A piston in a steam trap carries this valve up to its seat and pulls it off again. A small pilot valve closes a drain through its middle.

- Seat above: 16 mm bore with a 45° bevel out to 17 mm. When shut, the seat's mouth is 4 mm above the top of the piston's roof.
- Piston: roof 4 mm thick with a 20 mm hole; 30 mm bore below the roof. The valve needs a little freedom to centre itself.
- Pilot: 60° cone on a 6 mm shank, pushed up from below. It lifts valve and piston together.
- Drain: line pressure of 10 bar on the pilot's seat may hold it with at most 10 N. The drain needs at least 1.5 times the 4.1 mm² of gaps that feed the room below the piston.
- Load: 227 N on the seat, a million times a year, in water at 185 °C.
- Volume: 1,000 a year.

Pushed up by the pilot and pulled down by the piston, the valve needs one face for both. A 27 mm flange, 2.5 mm thick, lies under the piston's roof and takes both loads. Above the roof a groove holds a standard 20 mm circlip, which only keeps the valve from dropping out. With a 19.9 mm shank in the 20 mm hole and about 0.3 mm of end play, the valve centres on its seat.

The top is a 45° cone from 19.9 down to 14 mm, so it covers the seat's whole bevel.

The drain is 3.2 mm, or 8 mm², about twice the feeding gaps. Its 3.4 mm seat is held with 9.1 N at 10 bar. An 8 mm hole from the top shortens the narrow bore to about 4.4 mm.

Hardened 420 stainless suits the blows and the wet; shank, cone and pilot seat are ground.

CAD program (CadQuery, mm):

```python
"""Main valve, seat end up. z = 0 is the flange's underside, 6.5 mm below the top of the piston's roof."""

import math
import cadquery as cq

LAND_TOP = 359
GASKET_T = 2
COVER_Z = LAND_TOP + GASKET_T
NOZZLE_H = 14
RING_T = 2
STROKE = 9
BONNET_H = 60
CYLINDER_H = 53
GLAND_SPIGOT = 3
SEAT_BORE = 16
SEAT_CONE = 0.5
PISTON_H = 37
PISTON_ROOF = 4
VALVE_D = 19.9
VALVE_TIP_D = 14
VALVE_FLANGE_D = 27
VALVE_FLANGE = 2.5
CLIP_D = 19
CLIP_SLOT = 1.3
CLIP_PLAY = 0.2
PILOT_BORE, PILOT_SEAT_D, PILOT_ANGLE = 3.2, 3.4, 30  # 10 bar across the trap holds the pilot shut with 9 N; the float that opens it pulls 13 N
THROAT_D, THROAT_L = 8, 6
BONNET_Z = COVER_Z - NOZZLE_H - RING_T - BONNET_H
STOP_Z = BONNET_Z + GLAND_SPIGOT  # the piston's foot rests here when the valve is open
VALVE_Z = STOP_Z + PISTON_H - PISTON_ROOF - VALVE_FLANGE
VALVE_H = BONNET_Z + CYLINDER_H - STROKE - VALVE_Z + (SEAT_BORE + 2 * SEAT_CONE - VALVE_TIP_D) / 2
PILOT_TAN = math.tan(math.radians(PILOT_ANGLE))


def turned(*points):
    """A half section (r, z), revolved about z."""
    return cq.Workplane("XZ").polyline(points).close().revolve(360, (0, 0), (0, 1))


def drilled(d, depth):
    """A blind hole below z = 0, with the point of a 118 degree drill."""
    return turned((0, 0), (d / 2, 0), (d / 2, -depth), (0, -depth - 0.3 * d))


r, groove = VALVE_D / 2, VALVE_FLANGE + PISTON_ROOF + CLIP_PLAY
clip_groove = cq.Workplane("XY", origin=(0, 0, groove)).circle(r).circle(CLIP_D / 2).extrude(CLIP_SLOT)
pilot = turned(
    (0, 0),
    (PILOT_SEAT_D / 2, 0),
    (PILOT_BORE / 2, (PILOT_SEAT_D - PILOT_BORE) / 2 / PILOT_TAN),
    (PILOT_BORE / 2, VALVE_H),
    (0, VALVE_H),
)

result = (
    cq.Workplane("XY")
    .circle(r)
    .extrude(VALVE_H)
    .faces(">Z")
    .edges()
    .chamfer(r - VALVE_TIP_D / 2)
    .union(cq.Workplane("XY").circle(VALVE_FLANGE_D / 2).extrude(VALVE_FLANGE))
    .cut(clip_groove)
    .cut(pilot)
    .cut(drilled(THROAT_D, THROAT_L).translate((0, 0, VALVE_H)))
)
```
